Background: the handle of a clean-room lift is locked by pressing a brake pad. The operator does this with the fingers, by turning this part at the end of the lift's block.

Requirements, with depths and heights from the block's end face:
- Thread: 1/4-28 insert of gall-resistant stainless steel, 7 to 16.5 mm deep. In front of it is a recess 10 mm wide and 5.5 mm deep.
- It must press the pad at 16.8 mm deep, and follow it at least 1 mm further as it wears.
- A fork 4 mm thick, with a slot 6.6 mm wide, is screwed on the end face after this part is in. It must keep this part captive, yet let it back off two turns.
- The fork's screw heads stand 7.5 mm high, 11.5 mm from the axis. A key must reach them past this part.
- Fingers give about 0.4 N m. A 2 mm pin must be able to free it if it sticks.
- 60 a year, without plating.

It is one turned piece of 304, so there is no joint to work loose and no coating to flake.

The fork needs a groove. Two turns take 1.8 mm, the fork 4 mm and pad wear 1.5 mm, so the groove is 7.3 mm wide. Its 6 mm core has 0.3 mm of room all round in the fork. Below it a 9.5 mm flange, 2 mm thick, sits in the recess and cannot pass the fork.

The thread runs 11 mm to the tip and passes right through the insert. A 5 mm neck under the flange lets the threading tool run out.

Beyond the groove, a 9.5 mm collar carries the head 17 mm out from the block. That leaves 9.5 mm for fingers above the fork's screws. The head is 15 mm across, diamond knurled and 9.5 mm long. Its 7.5 mm radius lets a key pass to the screws. A 2 mm cross hole in the collar takes the pin.

CAD program (build123d, mm):

```python
"""Lock screw. Its tip pushes the brake pad. The head is diamond knurled.

Origin under the flange, 3.8 deep in the block when the tip meets the new pad; Z points out of the block.
"""

from build123d import *

QUARTER = (6.35, 0.907, 5.45)  # 1/4-28 UNF
EDGE = 0.3
TAB_T = 4
KNOB_D, KNOB_T, KNOB_CHAMFER = 15, 9.5, 1
COLLAR_D, COLLAR_L, TOMMY_D, TOMMY_Z = 9.5, 20.8, 2, 14.3
GROOVE_D, GROOVE_Z, TAKE_UP, UNSCREWED = 6, 2, 1.5, 720  # the fork leaves 1.5 for wear and two turns out
LOCK_SHANK, NECK_D, NECK_L = 13, 5, 2
BACK_OFF = QUARTER[1] * UNSCREWED / 360
GROOVE_W = BACK_OFF + TAB_T + TAKE_UP
UP = (Align.CENTER, Align.CENTER, Align.MIN)
DOWN = (Align.CENTER, Align.CENTER, Align.MAX)
TO_LEFT = Rot(Y=-90)

with BuildPart() as screw:
    with Locations((0, 0, COLLAR_L)):
        Cylinder(KNOB_D / 2, KNOB_T, align=UP)
    chamfer(screw.edges().filter_by(GeomType.CIRCLE), KNOB_CHAMFER)
    with Locations((0, 0, COLLAR_L)):
        Cylinder(COLLAR_D / 2, COLLAR_L - GROOVE_Z - GROOVE_W, align=DOWN)
    Cylinder(GROOVE_D / 2, COLLAR_L, align=UP)
    Cylinder(COLLAR_D / 2, GROOVE_Z, align=UP)
    Cylinder(NECK_D / 2, NECK_L, align=DOWN)
    with Locations((0, 0, -NECK_L)):
        Cylinder(QUARTER[0] / 2, LOCK_SHANK - NECK_L, align=DOWN)
    chamfer(screw.edges().sort_by(Axis.Z)[0], 2 * EDGE)
    with Locations(Pos(Z=TOMMY_Z) * TO_LEFT):
        Hole(TOMMY_D / 2)

result = screw.part
```
